Two of these hold the tray of a vacuum unit at its distance under a steel beam: 120 a year.

On one axis, from the top: the underside of the beam, with an M8 rivet nut set flush in it (11 mm hole); then, 58.5 mm lower, the inside of the tray's floor. An M8 screw comes up through the floor and pulls the tray against the beam through this part. The screw's pull must reach the rivet nut's own rim, so that it can't draw the nut out of the beam.

A battery case stands 17 mm from the axis. The tray and its contents weigh about 10 kg, and the frame is tipped to any attitude and knocked about. Tightening may reach 10 kN. Splashed water gets in.

The tray's weight is small; it is the tightening that loads this part. A plain tube in compression does the job: 58.5 mm long, 20 mm outside, with a 9 mm bore for the M8 screw.

The bore decides whether the joint holds. The rivet nut's hole is 11 mm, so a 9 mm bore leaves a ring that presses directly on the nut. For that reason the bore's ends are only deburred; a normal chamfer would take the ring away. The outer edges do get 1 mm.

On the end faces, 191 mm² remains: at the floor, 10 kN gives 52 MPa, far below what even aluminium 6061-T6 stands. At the nut aluminium isn't enough: the ring from 9 to 11 mm has only 31 mm², so the screw's full pull gives 318 MPa there, and 6061-T6 yields at about 275 MPa. The nut would sink into the post and the screw would slacken. So the post is made of cold-drawn C45 steel bar, which yields at about 400 MPa, and zinc-plated against the damp. It weighs 115 g, against 39 g in aluminium. At 10 mm radius the post clears the battery case by 7 mm. Turning from bar gives square ends and the exact length in one set-up.

The part in build123d (millimetres):

```python
"""Box post, of cold-drawn C45 steel, zinc-plated."""

from build123d import *

CLEAR = {3: 3.4, 4: 4.5, 5: 5.5, 6: 6.6, 8: 9, 10: 11, 12: 13.5}
BEAM = 50
BEAM_Z = 157
BEAM_LOW = BEAM_Z - BEAM / 2
BOX_LOW = 72
BOX_T = 1.5
BOX_FLOOR = BOX_LOW + BOX_T


def outline(*points, datum=(0, 0)):
    """A polygon through (x, y); a third number rounds that corner."""
    spots = [Vector(p[0] - datum[0], p[1] - datum[1]) for p in points]
    with BuildSketch() as sketch:
        with BuildLine():
            Polyline(*spots, close=True)
        make_face()
        for point, spot in zip(points, spots):
            if len(point) > 2:
                fillet(sketch.vertices().sort_by_distance(spot)[0], point[2])
    return sketch.sketch


def turn(*points, mode=Mode.ADD):
    """Revolves the half section (radius, z) about Z."""
    revolve(Plane.XZ * outline(*points), Axis.Z, mode=mode)


def sleeve(d, bore, z0, z1, edge=0.5, lead=0.5):
    """A turned ring or bar with chamfered ends."""
    r, b = d / 2, bore / 2
    inside = [(b + lead, z1), (b, z1 - lead), (b, z0 + lead), (b + lead, z0)] if bore and lead else [(b, z1), (b, z0)]
    turn((r - edge, z0), (r, z0 + edge), (r, z1 - edge), (r - edge, z1), *inside)


with BuildPart() as p:
    sleeve(20, CLEAR[8], BOX_FLOOR - BEAM_LOW, 0, 1, 0)  # its bore is only deburred, so that it bears on the rivet nut's head

result = p.part
```
